In the spring packs of a vibratory feeder, three steel leaves, 57 mm wide and 6 mm thick, bend side by side 0.52 mm each way at 120 Hz, and this piece goes between the leaves, and between them and their clamps, at both ends of each pack. Measured from the line of the two M10 clamp bolts, which are 25 mm apart, the leaf must come free at 12.5 mm, although the lower seat behind it reaches to 17 mm; the two bolt lines lie 140 mm apart. Each bolt pulls with up to 50 kN, the surroundings are damp from daily wiping, and 1,920 are needed a year.

Leaves stacked face to face would slide on each other as they bend, by about 1.5 x 0.52 / 115 x 6 = 0.04 mm, and at 120 Hz that frets the steel where cracks start. A 1 mm spacer keeps them apart.

It also sets where the leaf begins to bend. At 25 mm high it ends 12.5 mm from the bolts, which leaves 140 - 25 = 115 mm free. Without it, the first leaf would lie on the lower seat for another 4.5 mm and be stiffer than the others.

The width of 57 mm supports the leaf right across, and two 11 mm holes pass the bolts. Both bolts together press with 100 kN on about 1,230 mm², or 81 N/mm², which mild steel bears without yielding at 235. The pieces are laser cut from sheet and tumbled, so that no burr marks a leaf, then zinc plated.

The model, in OpenSCAD:

```openscad
// Leaf spacer.

$fn = 96;

SIDES = [-1, 1];
CLEAR_M10 = 11;  // clearance hole for M10
LEAF_W = 57;
SPACER_T = 1;
CLAMP_H = 25;
CORNER_R = 2;
BOLT_PITCH = 25;
eps = 0.01;

thickness = SPACER_T;
hole = CLEAR_M10;

module bolt_pair(d, depth) {
    for (side = SIDES)
        translate([side * BOLT_PITCH / 2, 0, -eps])
            cylinder(d = d, h = depth + 2 * eps);
}

difference() {
    linear_extrude(thickness)
        offset(r = CORNER_R)
            square([LEAF_W - 2 * CORNER_R, CLAMP_H - 2 * CORNER_R], center = true);
    bolt_pair(hole, thickness);
}
```
